A frameless motor has to be held on top of a strain-wave reducer, true to its axis. From the reducer's top face as datum: the reducer is 55 mm across, with a 36 mm mouth 2 mm deep and six M3 screws on a 49 mm circle, at 30° and every 60° from there, which come from above and clamp the whole stack; the rotor's lower bearing, 24 mm outside and 5 mm wide, starts at 0.5 mm; the stator, 38 mm across and 15 mm long, stands from 6.5 mm; and an end shield closes the top at 23.5 mm, centred by a 38 mm spigot that reaches down into the stator bore to 21.7 mm. The stator's 3 mm lead leaves sideways at 0°, at 15.5 mm height, and the stack drops into a 55.05 mm bore, which has a 6 mm slot for the lead at 0°, open to the top. The rotor runs 0.5 mm from the stator, the motor's peak torque is 0.32 N m, and five are built a year.

Concentricity decides this piece, because the rotor has only 0.5 mm round it. Bearing seat and stator bore are therefore turned in one chucking, from aluminium 6061, which also carries the stator's heat outward.

A spigot of 35.97 mm, 1.5 mm long, centres the housing in the reducer's mouth. The bearing seat is 24.02 mm, a slip fit for bonding, so that the thin ring isn't squeezed. The stator bore is 38.03 mm, and the stator drops in from above and is bonded too.

The outside is 55 mm, the same as the reducer, and slides into the bore with it. That leaves an 8.5 mm wall, in which the six 3.4 mm screw holes fit with 3.8 mm of metal toward the stator. A 6 mm notch at 0°, between two screws, is open to the top, so the stator can go in with its lead already attached.

The part in CadQuery (millimetres):

```python
"""Swing housing. The reducer's top face, the brief's datum, is at z = 25."""

import cadquery as cq

CLEARANCE = {2: 2.4, 2.5: 2.9, 3: 3.4, 4: 4.5, 5: 5.5, 6: 6.6}
LEAD_IN = 0.5
HOUSING_SLIP = 0.02


class Servo:
    """A hollow strain-wave joint; its heights are counted from the reducer's output face"""

    def __init__(self, foot, case, wave, bearing, stator, housing_d):
        self.foot = foot  # the face that the reducer's case stands on
        self.case = case  # diameter, height, bolt circle
        self.wave = wave  # the wave generator's diameter
        self.bearing = bearing  # bore, outside, width
        self.stator = stator  # diameter, bore, length
        self.housing_d = housing_d

    seat = property(lambda s: s.bearing[1] + HOUSING_SLIP)
    mouth = property(lambda s: s.wave + 0.5)
    gear_top = property(lambda s: s.foot + s.case[1])
    lower = property(lambda s: s.gear_top + 0.5)
    motor = property(lambda s: (s.lower + s.bearing[2] + 1, s.lower + s.bearing[2] + 1 + s.stator[2]))
    rim = property(lambda s: s.motor[1] + 2)
    lead = property(lambda s: s.motor[1] - 6)


SWING = Servo(9, (55, 16, 49), 35.5, (15, 24, 5), (38, 28, 15), 55)  # a short cup-type unit of size 14
LEAD_SLOT = 6


def motor_housing(j):
    """A spigot centres it in the reducer's mouth; the stator drops in with its lead in a notch."""
    outside, shoulder, stator = j.seat / 2, (j.bearing[1] - 4) / 2, (j.stator[0] + 0.03) / 2
    pilot, low, rim_r = (j.mouth - 0.03) / 2, j.gear_top - 1.5, j.housing_d / 2
    body = (
        cq.Workplane("XZ")
        .polyline([
            (shoulder, low),
            (pilot - 0.3, low),
            (pilot, low + 0.3),
            (pilot, j.gear_top),
            (rim_r - LEAD_IN, j.gear_top),
            (rim_r, j.gear_top + LEAD_IN),
            (rim_r, j.rim - LEAD_IN),
            (rim_r - LEAD_IN, j.rim),
            (stator + LEAD_IN, j.rim),
            (stator, j.rim - LEAD_IN),
            (stator, j.motor[0]),
            (outside + LEAD_IN, j.motor[0]),
            (outside, j.motor[0] - LEAD_IN),
            (outside, j.lower),
            (shoulder, j.lower),
        ])
        .close()
        .revolve(360, (0, 0, 0), (0, 1, 0))
    )
    slot_low = j.lead - LEAD_SLOT / 2
    notch = (
        cq.Workplane("XY", origin=(0, 0, slot_low))
        .box(j.housing_d, LEAD_SLOT, j.rim - slot_low, centered=(False, True, False))
    )
    return body.cut(notch)


swing_case_bolts = (
    cq.Workplane("XY", origin=(0, 0, SWING.foot))
    .polarArray(SWING.case[2] / 2, 30, 360, 6)
    .circle(CLEARANCE[3] / 2)
    .extrude(SWING.rim + 1 - SWING.foot)
)

result = motor_housing(SWING).cut(swing_case_bolts)
```
